Two side walls of a small rack are tied at the top; this piece ties them at the foot and keeps them from spreading. Take z from the surface that the rack stands on and y from its middle.

The walls' inner faces are at y ±99. Each has a pocket in its underside, 26 mm wide, 9.5 mm deep from the inner face and open from z 0 to 3.5, with corners of R3.5. Two M3 threads go up from each pocket roof, 13 mm apart, at y ±103.5. Nothing, screw heads included, may touch the standing surface, and the lowest shelf's load begins at z 12.5. The rack is washed in neutral detergent at 50 °C. Make 600 a year.

A 25 × 5 mm flat bar of 6061-T6 fits the 26 mm pockets as it comes, so I saw it to length, mill the end tongues and anodise it. The full section is 198 mm long and its shoulders fill the space between the walls.

At each end a tongue 9 mm long and 3 mm thick goes into the pocket. Drawn up against a roof at 3.5 mm, it leaves the bar 0.5 mm above the standing surface. The tongue's R3 corners follow the pocket's.

Four countersunk holes take the screw heads flush. The countersink is about 1.7 mm deep, so 1.3 mm of straight hole remains under it. The two long top edges have 1 mm chamfers.

The model, in OpenSCAD:

```openscad
// Bottom bar. Here z = 0 is its underside, 0.5 mm above the standing surface.

$fn = 96;

WIDTH = 222;
CLEARANCE_3 = 3.4;
PLATE_T = 12;
INSIDE = WIDTH / 2 - PLATE_T;
BAR_W = 25;
BAR_T = 5;
BAR_CHAMFER = 1;
TONGUE_L = 9;
TONGUE_T = 3;
TONGUE_R = 3;
BAR_SCREW_PITCH = 13;
SINK_D = 6.72;
eps = 0.01;

module rounded_rectangle(w, l, r) {
    offset(r = r)
        square([w - 2 * r, l - 2 * r], center = true);
}

module bar_body() {
    rotate([90, 0, 0])
        linear_extrude(height = 2 * INSIDE, center = true)
            polygon([
                [-BAR_W / 2, 0],
                [BAR_W / 2, 0],
                [BAR_W / 2, BAR_T - BAR_CHAMFER],
                [BAR_W / 2 - BAR_CHAMFER, BAR_T],
                [-BAR_W / 2 + BAR_CHAMFER, BAR_T],
                [-BAR_W / 2, BAR_T - BAR_CHAMFER]
            ]);
}

// Screw hole going up from z = 0, with a 90 degree countersink at the bottom
module countersunk_hole() {
    sink_h = (SINK_D - CLEARANCE_3) / 2;
    translate([0, 0, -eps]) {
        cylinder(d = CLEARANCE_3, h = BAR_T + 2 * eps);
        cylinder(d1 = SINK_D + 2 * eps, d2 = CLEARANCE_3, h = sink_h + eps);
    }
}

module bar() {
    difference() {
        union() {
            bar_body();
            linear_extrude(height = TONGUE_T)
                rounded_rectangle(BAR_W, 2 * (INSIDE + TONGUE_L), TONGUE_R);
        }
        for (x = [-1, 1], y = [-1, 1])
            translate([x * BAR_SCREW_PITCH / 2, y * (INSIDE + TONGUE_L / 2), 0])
                countersunk_hole();
    }
}

bar();
```
